Stub axle for the middle track wheel of a tracked robot, one on each side, 24 a year.

All distances are from the machined pad on the hull's flank. The pad is 62 mm across, with a centring hole 20 mm wide and 4 mm deep and four M6 threads on a 44 mm circle. The wheel turns on two 6002 bearings (15 × 32 × 9), which lie from 36 to 45 mm and from 53 to 62 mm, with a spacer between their inner rings. A 20 mm cap, held by a central M6 screw 16 mm long, must clamp both inner rings. The wheel's hub is 82 mm across and begins at 36 mm.

Size it for 1.9 kN across the axle at 49 mm: half the loaded robot on this wheel, times three for shocks. It gets salt water and mud.

Salt water and mud point to 316 stainless, which needs no coating that bearings could scrape off. Flange and stub are one turned piece, so there is no joint between them to work loose.

The flange is 58 × 8 mm, with a 20 mm pilot that enters the hull by 3 mm. From it a 26 mm neck runs out, then a 20 mm shoulder that touches only the bearing's inner ring. The journal is 15 mm. Its root is the weakest place: 1.9 kN × 13 mm = 25 N m gives about 75 MPa, against a yield of some 205 MPa. The neck at the flange sees 1.9 kN × 41 mm = 78 N m, but only 45 MPa.

The journal ends 0.3 mm short of the outer bearing's face, so the cap clamps the rings and not the axle. Its end is tapped M6 for the cap's screw.

CAD program (build123d, mm):

```python
"""Mid axle. z runs outward along the axle from the robot's middle, so the pad on the hull's flank lies at z = 183."""

import math
from functools import cache
from typing import NamedTuple
from build123d import *

UP = (0, 0, 1)
AFT = (1, 0, 0)
RIGHT = (0, 1, 0)
FIT = 0.04  # comes off a shaft that slides into its bore
PRESS = 0.01  # a ball bearing is this tight on its journal (k5) and in a steel seat
LEAD_IN = 0.5
PITCH = {3: 0.5, 4: 0.7, 5: 0.8, 6: 1, 8: 1.25, 12: 1.75}  # ISO 261 coarse
CLEAR = {3: 3.4, 4: 4.5, 5: 5.5, 6: 6.6, 8: 9}  # ISO 273 medium
BEARINGS = {"6001": (12, 28, 8), "6002": (15, 32, 9), "6004": (20, 42, 12), "6006": (30, 55, 13), "6201": (12, 32, 10), "6803": (17, 26, 5), "6903": (17, 30, 7),
            "6905": (25, 42, 9), "7003": (17, 35, 10), "71900": (10, 22, 6), "32006": (30, 55, 17)}  # bore, outside, width
END_PLAY = 0.3  # the journal stops this far short of the outer bearing's face, so that the cap clamps the inner rings


def polar(radius, degrees):
    return radius * math.cos(math.radians(degrees)), radius * math.sin(math.radians(degrees))


def seat(x, y, z, way=UP):
    """A place whose own z points that way."""
    return Plane((x, y, z), x_dir=RIGHT if abs(way[0]) > 0.5 else AFT, z_dir=way).location


def ring(circle, count, z, start=0, way=UP):
    return [seat(*polar(circle / 2, start + 360 * k / count), z, way) for k in range(count)]


class Screws(NamedTuple):
    """Like screws: each bears at one of the seats and passes through grip before its thread bites; if sealed, a bonded seal lies under its head.
    All are stainless, A4-80, and go in with medium thread locker."""
    kind: str
    d: int
    length: float
    grip: float
    seats: list
    sealed: bool = False

    def on(self, *frames):
        return self._replace(seats=[frame * place for frame in frames for place in self.seats])


FLANK = 183
GAUGE = 232
WEB_T = 10
PLATE_OUT = FLANK + 8
MID_FLANGE = 58
MID_PILOT = (20, 4)
HUB_T = 8
CAP_T = 3
HUB_IN, HUB_OUT = GAUGE - WEB_T / 2 - HUB_T, GAUGE + WEB_T / 2 + HUB_T
MID_BOLTS = Screws("Cap", 6, 16, PLATE_OUT - FLANK, ring(44, 4, PLATE_OUT, 45))
IDLER_SCREW = Screws("Button", 6, 16, CAP_T, [seat(0, 0, HUB_OUT + CAP_T)])


def outline(points, plane=Plane.XZ):
    with BuildSketch(plane) as sketch:
        with BuildLine():
            Polyline(*points, close=True)
        make_face()
    return sketch.sketch


def section(start, outside, inside=None, ease=LEAD_IN):
    """Half a turned section from z = start: each (diameter, z) of outside and inside holds up to that z. Outer corners are chamfered."""
    def stairs(steps):
        return [point for (d, z), before in zip(steps, [start, *(z for _, z in steps)]) for point in (Vector(d / 2, before), Vector(d / 2, z))]

    corners, points = stairs(outside) + stairs(inside or [(0, outside[-1][1])])[::-1], []
    for before, corner, after in zip(corners[-1:] + corners, corners, corners[1:] + corners[:1]):
        a, b = corner - before, after - corner
        size = min(ease, a.length / 3, b.length / 3)
        points += [corner - a.normalized() * size, corner + b.normalized() * size] if a.cross(b).Z > 0 and corner.X > 0 and size > 0.15 else [corner]
    return outline(points)


@cache
def bit(*profile):
    """The room that a round tool leaves, from its (diameter, depth) pairs."""
    points = [(0, -profile[0][1]), *((d / 2, -depth) for d, depth in profile)]
    with BuildPart() as tool:
        revolve(outline(points + [(0, points[-1][1])] * (points[-1][0] > 0)), Axis.Z)
    return tool.part


def cut(tool, places):
    with Locations(*places):
        add(tool, mode=Mode.SUBTRACT)


def clearance(*patterns):
    for screws in patterns:
        d, head = CLEAR[round(screws.d)], 2.24 * screws.d  # ISO 10642
        cut(bit((head, 0), (d, (head - d) / 2), (d, screws.grip)) if screws.kind == "Sunk" else bit((d, 0), (d, screws.grip)), screws.seats)


def tapped(*patterns, through=0):
    """Threads for those screws: blind, with the tap's run-out and the drill's point, or so far through."""
    for screws in patterns:
        pitch = PITCH[screws.d]
        core, end = screws.d - pitch, screws.length + 1.5 * pitch
        blind = (screws.d, end), (core, end), (core, end + 2 * pitch), (0, end + 2 * pitch + 0.3 * core)
        cut(bit((screws.d, screws.grip), *(((screws.d, screws.grip + through),) if through else blind)), screws.seats)


def journal(number):
    return BEARINGS[number][0] + PRESS


def inner_ring(number):
    """The diameter up to which a shoulder bears on a bearing's inner ring only."""
    d, outside, _ = BEARINGS[number]
    return math.floor(d + 0.32 * (outside - d))


with BuildPart() as stub:
    revolve(section(FLANK - MID_PILOT[1] + 1, [(MID_PILOT[0] - FIT, FLANK), (MID_FLANGE, PLATE_OUT), (26, HUB_IN - 3), (inner_ring("6002"), HUB_IN), (journal("6002"), HUB_OUT - END_PLAY)]), Axis.Z)
    clearance(MID_BOLTS)
    tapped(IDLER_SCREW)

result = stub.part
```
